Beside the doors of a locker robot runs an upright aluminium strip, 3 mm thick and 10.5 mm wide, that would bend under a hand; this piece backs it over its height and must hold against 100 N midway between its supports, in rain, 300 a year. Take the strip's outer face and the line where the front shell ends as datums: the strip starts 0.5 mm from that line, and three hinge lugs, each 4 mm thick, at 0, 246 and 492 mm above the deck, offer bonding faces 5 mm behind the outer face and 2 mm from the line. A tab on the door's hinge comes to 6 mm behind the outer face and 3.3 mm from the line.

Between two lugs the strip spans 242 mm. Alone it would bend about 18 mm under 100 N, so it needs depth behind it. An angle of 10 × 10 × 2 mm brings that down to at most 1.4 mm.

Its 2 mm wall just fills the space between strip and lugs. One leg lies flat behind the strip as the bonding face. The other turns inward along the shell's end and gives the stiffness. The hinge's tab moves inside the corner, with about 1 mm to each leg, so a thicker section wouldn't do.

The length is 496 mm, from the lowest lug's underside to the top of the highest. Stock angle in 6063-T6 needs only two saw cuts, and powder coating protects it. It is bonded, so no screw shows beside the door.

The model, in FreeCAD:

```python
"""Jamb angle. Its outer corner, x = y = 0, lies on the line where the front shell ends, 3 mm behind the strip's outer face; z is up from the deck."""

import FreeCAD as App
import Part
from FreeCAD import Vector

DOOR_H = 242
DOOR_GAP = 4
LUG_T = 4
LEVEL = DOOR_H + DOOR_GAP


def outline(points):
    pts = [Vector(x, y, 0) for x, y in points]
    return Part.Face(Part.makePolygon(pts + pts[:1]))


def slab(face, z0, z1):
    return face.translated(Vector(0, 0, z0)).extrude(Vector(0, 0, z1 - z0))


angle = slab(outline([(0, 0), (10, 0), (10, 2), (2, 2), (2, 10), (0, 10)]), 0, 2 * LEVEL + LUG_T)

result = angle
Part.show(result)
```
